A racing drone lands on its belly, and the front of its floor plate needs something under it to take the scraping. Pilots should be able to replace it by itself.

Datum: midway between two M3 screws, 32.4 mm apart across the craft, that come up through your piece and the 3 mm floor into posts. The screws are 12 mm long and should enter the posts by 6 to 7 mm.

The floor's half-width is 16.5 mm at 6.5 mm behind the datum, 21 at 1.5 behind, 20 at 6.5 ahead and 16.5 at 13.5 ahead. It ends in two points, 10.5 mm off centre and 20.5 ahead, with a shallow recess between them 16 ahead. These are the corners before rounding: the radii are 4 mm in the recess, 2.5 at the points, then 25, 15 and 5 back along the flanks. Two slots at ±10.75 mm, 7.5 ahead, hold camera supports and are open below. A 6 mm hole on the centre line, 8.5 ahead, must stay open.

Grit, grass and hard ground; 3,000 a year.

This is a wear piece, so it is a plain flat plate held only by the two screws that are there anyway. It is routed from phenolic laminate.

At 2.5 mm thick, with 3 mm of floor above it, it leaves 6.5 mm of a 12 mm screw in the post. The outline follows the floor's nose, points and recess included, so no floor edge is left bare in front and nothing sticks out to catch grass. Long radii of 15 and 25 mm round the flanks.

It has only three holes: two of 3.2 mm for the screws and the 6 mm one on the centre line. It runs unbroken under the camera supports' slots and closes them against grit.

CAD program (OpenSCAD, mm):

```openscad
// Nose guard. The nose points to -y, and the brief's datum, midway between the screws, is at (0, -68.5).

$fn = 96;

GUARD_T = 2.5;
CORNER_R = 1.5;
M3_CLEAR = 3.2;
eps = 0.01;

function pair(x, y) = [[x, y], [-x, y]];

NOSE_POSTS = pair(16.2, -68.5);
// Each corner is [x, y, radius].
NOSE = [
    [6.5, -84.5, 4],
    [10.5, -89, 2.5],
    [16.5, -82, 25],
    [20, -75, 15],
    [21, -67, 5],
    [16.5, -62, CORNER_R]
];
NOSE_VENT = [0, -77];

function xy(corner) = [corner[0], corner[1]];
function unit(v) = v / norm(v);

// Points of the arc that rounds corner b, on the way from a to c.
function corner_arc(a, b, c, r) =
    let (
        u = unit(a - b),
        v = unit(c - b),
        bisector = unit(u + v),
        angle = acos(u * v),
        center = b + bisector * r / sin(angle / 2),
        turn = sign(u[1] * v[0] - u[0] * v[1]) * (180 - angle),
        middle = atan2(-bisector[1], -bisector[0]),
        steps = ceil($fn * abs(turn) / 360)
    )
    [for (i = [0 : steps])
        let (t = middle + turn * (i / steps - 0.5))
        center + r * [cos(t), sin(t)]];

module rounded(corners, thickness) {
    n = len(corners);
    linear_extrude(thickness)
        polygon([
            for (i = [0 : n - 1])
                each corner_arc(
                    xy(corners[(i + n - 1) % n]),
                    xy(corners[i]),
                    xy(corners[(i + 1) % n]),
                    corners[i][2]
                )
        ]);
}

// A shape that is symmetric about the y axis.
module outline(half, thickness) {
    other_half = [
        for (i = [len(half) - 1 : -1 : 0])
            [-half[i][0], half[i][1], half[i][2]]
    ];
    rounded(concat(half, other_half), thickness);
}

module holes(points, d, depth) {
    for (p = points)
        translate([p[0], p[1], -eps])
            cylinder(d = d, h = depth + 2 * eps);
}

difference() {
    outline(NOSE, GUARD_T);
    holes(NOSE_POSTS, M3_CLEAR, GUARD_T);
    holes([NOSE_VENT], 6, GUARD_T);
}
```
